Near the end of its stroke an air piston runs over a fixed hollow spigot. This ring, in the piston's nose, must then shut the way out round the spigot, so that trapped air brakes the load. On the way back it must let air through to the whole piston face.

- Pocket: 14 mm across, 3.3 mm long, open outward. Two lugs hold the ring in, covering only what lies more than 5.8 mm above or below the axis. Behind each lug a window 8.4 mm wide goes through the pocket's wall, over the pocket's whole length. The floor is flat, round a 10 mm hole.
- Spigot: 7.7 mm across where the ring first grips it, 8.0 mm at the stop, with a tapered tip; smooth plastic.
- Trapped pressure on the outward side: peaks of about 13 bar. Returning air comes from inside, at 2 to 8 bar.
- Entry at up to 0.5 m/s, 5 to 60 °C.
- Quantity: 6,000 a year.

The ring has to seal one way and leak the other, which a single lip does without a separate valve. The lip points outward. Trapped air gets behind it and presses it on to the spigot; returning air from the piston's side lifts it and passes.

The lip's edge is 7.1 mm across when free, so it grips the spigot by 0.3 mm a side at first and about 0.5 at the stop. It is 0.8 mm thick at the edge. At its root the ring opens to 9 mm, so only the lip touches the spigot.

The outer wall is 14.6 mm across and is squeezed 0.3 mm a side in the pocket, which holds it. It can't seal there, as trapped air gets round it through the windows; that air presses the ring's inner end on to the pocket's floor, and this seals. The wall is about 1.7 mm thick, and the lugs bear on it and not on the lip. At 3.2 mm long the ring has 0.1 mm of end play.

It is pressed in NBR, and the mould parts at the lip's end face.

CAD program (OpenSCAD, mm):

```openscad
// Cushion seal. Trapped air presses the lip on to the spigot; air that comes in lifts it.

$fn = 96;

HOME = 101;  // cylinder's end face to the piston's middle, at the end of the stroke
PLAY = 0.1;
SPIGOT_FACE = 41.5;
SPIGOT_D = 8.4;
SPIGOT_TAPER = 0.35;
BUMPER_T = 1.5;
NOSE = HOME - SPIGOT_FACE - BUMPER_T;
MOUTH_R = 7;
MOUTH_FLOOR = 53.5;
LUG_T = 1.2;
LUG_Z = 5.8;
SEAL_HEEL = 1.6;
LIP_T = 0.8;
LIP_GRIP = 0.3;
WELL_R = 5;
CUSHION_L = NOSE - LUG_T - MOUTH_FLOOR - PLAY;
eps = 0.01;

// A body of revolution about the y axis from [radius, length] points.
module turned(profile) {
    rotate([-90, 0, 0])
        rotate_extrude()
            polygon(profile);
}

CUSHION_LIP = SPIGOT_D / 2 - SPIGOT_TAPER - LIP_GRIP;
CUSHION_HOLLOW = [
    [WELL_R, SEAL_HEEL],
    [LUG_Z - 0.3, SEAL_HEEL],
    [LUG_Z - 0.2, CUSHION_L],
    [LUG_Z - 0.2, CUSHION_L + eps],
    [CUSHION_LIP + LIP_T, CUSHION_L + eps],
    [CUSHION_LIP + LIP_T, CUSHION_L]
];

module seal() {
    r = MOUTH_R + LIP_GRIP;
    difference() {
        turned([
            [WELL_R - 0.5, 0],
            [r - 0.4, 0],
            [r, 0.8],
            [r, CUSHION_L],
            [CUSHION_LIP, CUSHION_L]
        ]);
        turned(CUSHION_HOLLOW);
    }
}

seal();
```
